Between its ink pad and the paper, a stamp's die turns over on a moving axle. A pin in a radial slot of the die does the turning, and this part carries that pin at the left end and moves it out of the axle's way.

Datum: z = 0 on the table, y = 0 on the axle's path.

- Axle: 4 mm, moving straight from z = 60 down to 8.2, with up to 1.2 mm of extra rise. It is the only drive.
- Pivot: a 3 mm pin at y = 7.9, z = 66, pointing out into the frame's wall.
- Turning pin: 3 mm, at y = 0, z = 35.5, pointing in to the die. It must stay there during the axle's top 4 mm and last 5 mm, and be at least 5.3 mm aside as the axle passes, as the die's slot ends 3.8 mm from the axle's centre.
- Both pins have 2 mm tails, to be fixed flush.
- Space between wall and die: 1.75 mm. Height: z = 1.8 to 70, also while moving. Depth: y = ±34.
- Springs drive the axle up with at most 10 N on this side; the printing force bypasses the part.
- Ink and damp are near. 60,000 a year, each for 250,000 prints.

With 1.75 mm of space and 500,000 passes of a steel axle, two to a print, a flat steel plate is the natural choice: 1.5 mm DC01, stamped in a progressive die and nickel plated against the ink.

The axle runs in a channel through the plate. Where the channel is straight, the plate stands still and the turning pin stays on the axle's line. In between, the channel bends toward negative y. As the axle stays on its straight path, it swings the plate about 13 degrees and carries the pin some 7 mm aside.

The channel is 4.2 mm wide at its ends, to hold the die level. In the bend it is eased by 0.25 mm to each side, so that this plate can't fight the one at the die's other end. Bend radii of 12 and 15 mm keep the motion smooth.

Each pin hole is 2 mm, with a 90 degree countersink 0.5 mm deep on the face away from its pin. The riveted tail fills it and ends flush. The two pins point opposite ways, so the countersinks are on opposite faces.

The model, in CadQuery:

```python
"""Left cam, drawn flat: x and y here are the brief's y and z. The face at z = 0 is toward the frame's wall, the one at z = CAM_T toward the die."""

import math

import cadquery as cq

PLAY = 0.2
AXLE_Z = 60
FACE = 9
PAST = 0.8
RISE = 1.2  # spare slot above the axle
STROKE = AXLE_Z - FACE + PAST
AXLE_D = 4
CAM_T = 1.5
CAM_HALF = 8.5
CAM_FLARE = 15
CAM_FOOT = 3.4
PIVOT, TURN_PIN, CAM_TOP = (7.9, 66), (0, 35.5), 69.5
BEND, BEND_Z, BEND_RADII, BEND_PLAY = 9, (51.5, 34.5, 19), (15, 12, 15), 0.25
TAIL_D = 2
SINK = 0.5


def cam_outline():
    y, z = PIVOT
    plate = (
        cq.Workplane("XY")
        .moveTo(0, CAM_FOOT)
        .lineTo(CAM_FLARE, CAM_FOOT + 2)
        .threePointArc((CAM_HALF + 2, 12), (CAM_HALF, 20))
        .lineTo(CAM_HALF, z - 8)
        .lineTo(y + 3.6, z - 4)
        .lineTo(y + 3.6, CAM_TOP)
        .lineTo(2, CAM_TOP)
        .lineTo(-6, z - 1)
        .lineTo(-6, BEND_Z[0] + 3)
        .lineTo(-BEND - 5, BEND_Z[1] + 4)
        .lineTo(-BEND - 5, BEND_Z[1] - 4)
        .lineTo(-CAM_HALF, 20)
        .threePointArc((-CAM_HALF - 2, 13), (-CAM_FLARE, CAM_FOOT + 3.5))
        .close()
    )
    return cq.Sketch().face(plate.val()).vertices().fillet(2).reset()


def cam_channel(out):
    """One of the channel's two cuts. Both are alike at the straight ends, which hold the die level; in the bend each is shifted by out, to opposite sides, so that the two cams can't fight."""
    top, middle, low = BEND_Z
    points = [
        cq.Vector(*p)
        for p in (
            (0, AXLE_Z + RISE),
            (0, top + 2 * out),
            (-BEND - out, middle),
            (0, low - 2 * out),
            (0, AXLE_Z - STROKE - PLAY),
        )
    ]
    way = cq.Workplane("XY").moveTo(points[0].x, points[0].y)
    for before, corner, after, radius in zip(points, points[1:], points[2:], BEND_RADII):
        back = (before - corner).normalized()
        ahead = (after - corner).normalized()
        reach = radius / math.tan(back.getAngle(ahead) / 2)
        start, end = corner + back * reach, corner + ahead * reach
        way = way.lineTo(start.x, start.y).tangentArcPoint((end.x, end.y), relative=False)
    way = way.lineTo(points[-1].x, points[-1].y).wire()
    return way.offset2D((AXLE_D + PLAY) / 2).extrude(CAM_T)


side = -1

part = cq.Workplane("XY").placeSketch(cam_outline()).extrude(CAM_T)
for out in (BEND_PLAY, -BEND_PLAY):
    part = part.cut(cam_channel(out))
for at, up in ((PIVOT, -side), (TURN_PIN, side)):
    plane = cq.Plane(origin=(*at, CAM_T * (up > 0)), xDir=(1, 0, 0), normal=(0, 0, up))
    part = part.copyWorkplane(cq.Workplane(plane)).cskHole(TAIL_D, TAIL_D + 2 * SINK, 90)

result = part
```
